- Spreads warm air across the top of a stove's door opening and sends it down the inside of the door's glass, to keep soot off.
- Datum: y back from the front wall's inner face, z up from the opening's upper edge. The opening is 483 mm wide.
- The front wall may serve as one side of the duct. The side walls are 644 apart, with a 6.25 mm inside radius in the corners.
- Air arrives from below in two upright ducts, 50 wide by 40 deep outside with 3 mm walls, centred at x ±295 and touching the front wall.
- Logs pass beneath: nothing lower than z -35.
- Flue gas rises behind: nothing beyond y 60. Insulation lies at z 120.
- All joints are welded. One side sees flame.
- 2,000 a year.

The front wall closes the duct, so I need only three sides, and one laser-cut sheet with two bends gives them. It is 3 mm mild steel, 46 mm deep and 106 mm high inside.

The lower side slants at 55 degrees and meets the front wall 24 mm below the opening's edge. Air can leave only through that 24 mm slot, and the slant turns it forward and down onto the glass. The slot is 483 wide. Square to the slant, its gap is 24 × cos 55° = 13.8 mm, which leaves 66 cm2, about twice the 30 cm2 of the two ducts that feed it, so it doesn't throttle them. That alone doesn't spread the air evenly: each half of the slot, 33 cm2, is about as large as the section of the duct behind it, 34 cm2, so the flow may differ along the width. The glass of a fired stove will show whether it does. The lowest point is at z -26, clear of the logs.

Each upright duct meets the slant through a port 40 mm wide and 56 long up the slope, which opens most of its bore. The sheet is 643.4 mm long, with 0.3 mm at each end for the weld to fill, and its front corners are rounded to clear the bends in the walls.

CAD program (FreeCAD, mm):

```python
"""Air wash. y runs back from the front wall's inner face; z is up from the slant's front edge, 24 mm below the opening's upper edge."""

from math import cos, radians, sin, tan

import FreeCAD as App
import Part
from FreeCAD import Vector

T_BODY = 5
T_DUCT = 3
BEND_RATIO = 1.25  # inside radius of every bend, in thicknesses
BODY_W = 654
WALL_X = BODY_W / 2 - T_BODY
FIT = 0.3  # at each end of what goes in between two walls; the weld fills it
SILL_D = 46
WASH_H = 106
WASH_SLOPE = 55
POST_X = 295
POST_PORT_W = 40
PORT_WEB = 4
WASH_PORT_L = 56
TOL = 0.01


def slope(angle):
    return tan(radians(angle))


def outer_r(t):
    return (BEND_RATIO + 1) * t


def long_edges(shape, y):
    """Edges along x, at the given y."""
    return [
        e
        for e in shape.Edges
        if abs(e.CenterOfMass.x) < TOL and abs(e.CenterOfMass.y - y) < TOL
    ]


def end_edges(shape):
    """Edges towards either end in x."""
    return [e for e in shape.Edges if abs(e.CenterOfMass.x) > TOL]


wash_rise = SILL_D * slope(WASH_SLOPE)

profile = [
    (0, WASH_H),
    (SILL_D, WASH_H),
    (SILL_D, wash_rise),
    (0, 0),
    (T_DUCT * sin(radians(WASH_SLOPE)), -T_DUCT * cos(radians(WASH_SLOPE))),
    (SILL_D + T_DUCT, wash_rise - T_DUCT * slope((90 - WASH_SLOPE) / 2)),
    (SILL_D + T_DUCT, WASH_H + T_DUCT),
    (0, WASH_H + T_DUCT),
]
points = [Vector(-(WALL_X - FIT), y, z) for y, z in profile]
wash = Part.Face(Part.makePolygon(points + points[:1])).extrude(
    Vector(2 * (WALL_X - FIT), 0, 0)
)
wash = wash.makeFillet(BEND_RATIO * T_DUCT, long_edges(wash, SILL_D))
wash = wash.makeFillet(outer_r(T_DUCT), long_edges(wash, SILL_D + T_DUCT))

slant_corners = [e for e in end_edges(wash) if e.CenterOfMass.z < 0]
wash = wash.makeFillet(11, slant_corners)  # clears the bends between front and side walls
top_corners = [e for e in end_edges(wash) if abs(e.CenterOfMass.y) < TOL]
wash = wash.makeFillet(BEND_RATIO * T_BODY, top_corners)

port_y = PORT_WEB + WASH_PORT_L / 2
ports = []
for x in (-POST_X, POST_X):
    port = Part.makeBox(
        POST_PORT_W,
        WASH_PORT_L,
        4 * T_DUCT,
        Vector(x - POST_PORT_W / 2, port_y - WASH_PORT_L / 2, -2 * T_DUCT),
    )
    port = port.makeFillet(T_DUCT, [e for e in port.Edges if abs(e.CenterOfMass.z) < TOL])
    port.rotate(Vector(0, 0, 0), Vector(1, 0, 0), WASH_SLOPE)
    ports.append(port)

result = wash.cut(ports)
Part.show(result)
```
